- A peg that ends the swing of a robot arm's joint by meeting a cast face.
- One design serves three places. Measured from the seating face, two stand in bores 58 mm deep and project 72 mm. The third stands 79 mm deep and projects 51 mm.
- Bores are blind and made to suit, up to 45 mm.
- The last 48 mm at the free end carry a rubber sleeve, 50 mm outside, bored to suit.
- Load across the peg at the sleeve's middle, 24 mm from the tip: 56 kN in the two long positions, 61 kN in the short one.
- After a hard stop the peg is replaced on site, from the outside only.
- Yearly need: 600.

All three places add up to the same length, 130 mm, so one cylinder serves them.

The long positions decide the diameter. There the force acts 48 mm from the seat: 56 kN × 48 mm = 2,700 N m. At 40 mm diameter this gives 430 MPa. Mild steel would bend, so it is 42CrMo4, quenched and tempered, which yields at about 750 MPa in this size. The short position sees 61 kN × 27 mm, or 262 MPa. The sleeve keeps a 5 mm wall.

The peg is pressed in. Since the bores are blind, it cannot be driven out from behind, so the free end has an M12 thread, 25 mm deep, for a puller. Both ends have a 0.5 mm chamfer to start the press fit.

A fully round peg would shut the air into the blind bore. With 0.5 mm to go in a 58 mm bore, that air would be squeezed over a hundredfold and push back with some 14 kN, so the peg might not reach the bottom. A flat along its side, 82 mm long from the inner end, lets the air out in all three places and ends where the sleeve begins. It is 0.6 mm deep, just more than the chamfer, so that it opens at the end face, and costs under 2% of the bending strength.

It is turned, tapped and milled flat along its side, then heat-treated, then ground on the outside, because the press fit needs a close diameter.

The part in build123d (millimetres):

```python
"""Arm stop pin. z = 0 is its inner end, at the bottom of the bore; the free end, with the thread, is at z = 130."""

import math
from collections import namedtuple
from build123d import *

STOPPER_D = 40
STOPPER_L = 130
FLAT_L, FLAT_T = 82, 0.6  # from the inner end to the sleeve; just deeper than the chamfer
KEYS = {24: (8, 4, 3), 35: (10, 5, 3), 40: (12, 5, 3), 55: (16, 6, 4)}  # DIN 6885 by shaft: wide, sunk, proud
UP = (Align.CENTER, Align.CENTER, Align.MIN)
DOWN = (Align.CENTER, Align.CENTER, Align.MAX)
CENTRE = [(0, 0)]
LEAD_IN = 0.5


def frame(origin, z_dir, x_dir):
    return Location(Plane(origin, x_dir=x_dir, z_dir=z_dir))


def facing_z(z, x=0, y=0, way=1):
    return frame((x, y, z), (0, 0, way), (1, 0, 0))


def polar(radius, angle):
    return radius * math.cos(math.radians(angle)), radius * math.sin(math.radians(angle))


def oblong(x0, x1, y0, y1, r=0):
    return [(x0, y0, r), (x1, y0, r), (x1, y1, r), (x0, y1, r)]


def outline(points, edge=0):
    """A sketch through (x, y) or (x, y, corner radius); edge breaks the square outside corners off the y axis."""
    flat = [Vector(p[0], p[1]) for p in points]
    sense = sum(a.cross(b).Z for a, b in zip(flat, flat[1:] + flat[:1]))
    with BuildSketch(mode=Mode.PRIVATE) as sketch:
        Polygon(*(flat if sense > 0 else flat[::-1]), align=None)
        for k, point in enumerate(points):
            before, after = flat[k] - flat[k - 1], flat[(k + 1) % len(flat)] - flat[k]
            if len(point) > 2 and point[2]:
                fillet(sketch.vertices().sort_by_distance(flat[k])[0], point[2])
            elif edge and point[0] and abs(before.dot(after)) < 1e-6 and before.cross(after).Z * sense > 0:
                chamfer(sketch.vertices().sort_by_distance(flat[k])[0], edge)
    return sketch.sketch


def turned(profile, at=Location(), edge=0, mode=Mode.ADD):
    """Revolves (radius, z) points about the z axis of a frame."""
    revolve(at * Location(Plane.XZ) * outline(profile, edge), Axis.Z.located(at), mode=mode)


def raised(points, height, at=Location(), taper=0, mode=Mode.ADD):
    """Extrudes an outline along the z axis of a frame."""
    extrude(at * outline(points), height, dir=Plane(at).z_dir, taper=taper, mode=mode)


# A machined feature at points of a frame whose z axis looks out of the piece. A drill, tap, ream, sink (flat
# floor), bore (a fit), groove, keyseat or window goes depth below the frame; a face or spigot clears depth above it. size is a diameter or
# (length, width); cored is the diameter that is open already, that a spigot keeps, that a countersink has, or that rounds a face's corners;
# a pointed hole ends in its drill's cone.
Cut = namedtuple("Cut", "kind at points size depth cored fine pointed", defaults=(0, False, False))


def machine(cuts):
    """Takes the machined features off the part that is being built."""
    for cut in cuts:
        places = [cut.at * Pos(x, y) for x, y in cut.points]
        if cut.kind in ("bore", "ream"):
            r = cut.size / 2
            tip, above = (0.6 * r, 1) if cut.pointed else (0, 0)
            for at in places:
                turned([(0, -cut.depth - tip), (r, -cut.depth), (r, -LEAD_IN), (r + LEAD_IN + above, above), (0, above)], at, mode=Mode.SUBTRACT)
        elif cut.pointed:
            r = cut.size / 2
            for at in places:
                turned([(0, -cut.depth - 0.6 * r), (r, -cut.depth), (r, 0), (0, 0)], at, mode=Mode.SUBTRACT)
        elif cut.kind == "countersunk":
            r, head = cut.size / 2, cut.cored / 2
            for at in places:
                turned([(0, -cut.depth), (r, -cut.depth), (r, r - head), (head, 0), (0, 0)], at, mode=Mode.SUBTRACT)
        elif cut.kind in ("spigot", "back face"):
            turned(oblong(cut.cored / 2, cut.size / 2, 0, cut.depth if cut.kind == "spigot" else -cut.depth), places[0], mode=Mode.SUBTRACT)
        elif cut.kind == "keyseat":
            with BuildSketch(mode=Mode.PRIVATE) as slot:
                SlotOverall(*cut.size)
            for at in places:
                extrude(at * slot.sketch, -cut.depth, mode=Mode.SUBTRACT)
        elif isinstance(cut.size, tuple):
            (a, b), (corner, floor) = (v / 2 for v in cut.size), (11, -cut.depth) if cut.kind == "window" else (cut.cored / 2, 0)
            raised(oblong(-a, a, -b, b, corner), cut.depth, places[0] * Pos(Z=floor), mode=Mode.SUBTRACT)
        else:
            with Locations(*places):
                Cylinder(cut.size / 2, cut.depth, align=UP if cut.kind == "face" else DOWN, mode=Mode.SUBTRACT)


def keyway(shaft, z0, z1):
    wide, _, proud = KEYS[shaft]
    raised(oblong(0, shaft / 2 + proud + 0.3, -wide / 2, wide / 2), z1 - z0, Pos(Z=z0), mode=Mode.SUBTRACT)


BACKLASH = 0.05  # of the module


def flank(module, count, backlash=BACKLASH):
    """(radius, half angle) from root to tip of a 20 degree involute tooth."""
    pitch, involute = module * count / 2, lambda a: math.tan(a) - a
    base, root = pitch * math.cos(math.radians(20)), pitch - 1.25 * module
    at_base = (math.pi / 2 - backlash) / count + involute(math.radians(20))
    start = max(base, root + 0.1 * module)
    radii = [start + (pitch + module - start) * f for f in (0, 0.12, 0.35, 0.65, 1)]
    points = [(r, math.degrees(at_base - involute(math.acos(base / r)))) for r in radii]
    return [(root, points[0][1]), *points]


def cut_teeth(teeth):
    """Cuts the gaps of a spur gear whose first tooth points along x."""
    step = 360 / teeth.count
    near, far = ([polar(r, a if side else step - a) for r, a in flank(teeth.module, teeth.count)] for side in (1, 0))
    with BuildSketch(mode=Mode.PRIVATE) as gap:
        with BuildLine():
            Spline(*near[1:])
            Polyline(near[-1], polar(teeth.module * (teeth.count / 2 + 2), step / 2), far[-1])
            Spline(*far[1:])
            Polyline(far[1], far[0], near[0], near[1])
        make_face()
    gaps = [Pos(Z=teeth.z0) * Rot(Z=k * step) * gap.face() for k in range(teeth.count)]
    extrude(gaps, teeth.z1 - teeth.z0, dir=(0, 0, 1), mode=Mode.SUBTRACT)


STOPPER = oblong(0, STOPPER_D / 2, 0, STOPPER_L)
STOPPER_CUTS = [Cut("tap", facing_z(STOPPER_L), CENTRE, 12, 25),  # for a puller: a pin that has stopped the arm is renewed
                # The flat lets the air out of the blind bore; its cut runs out past the inner end
                Cut("face", frame((STOPPER_D / 2 - FLAT_T, 0, 0), (1, 0, 0), (0, 0, 1)), CENTRE, (2 * FLAT_L, 20), 1)]
profile = STOPPER
cuts = STOPPER_CUTS
teeth = None
bore = None

with BuildPart() as piece:
    turned(profile, edge=LEAD_IN)
    if teeth:
        cut_teeth(teeth)
    if bore:
        keyway(bore, min(p[1] for p in profile), max(p[1] for p in profile))
    machine(cuts)

result = piece.part
```
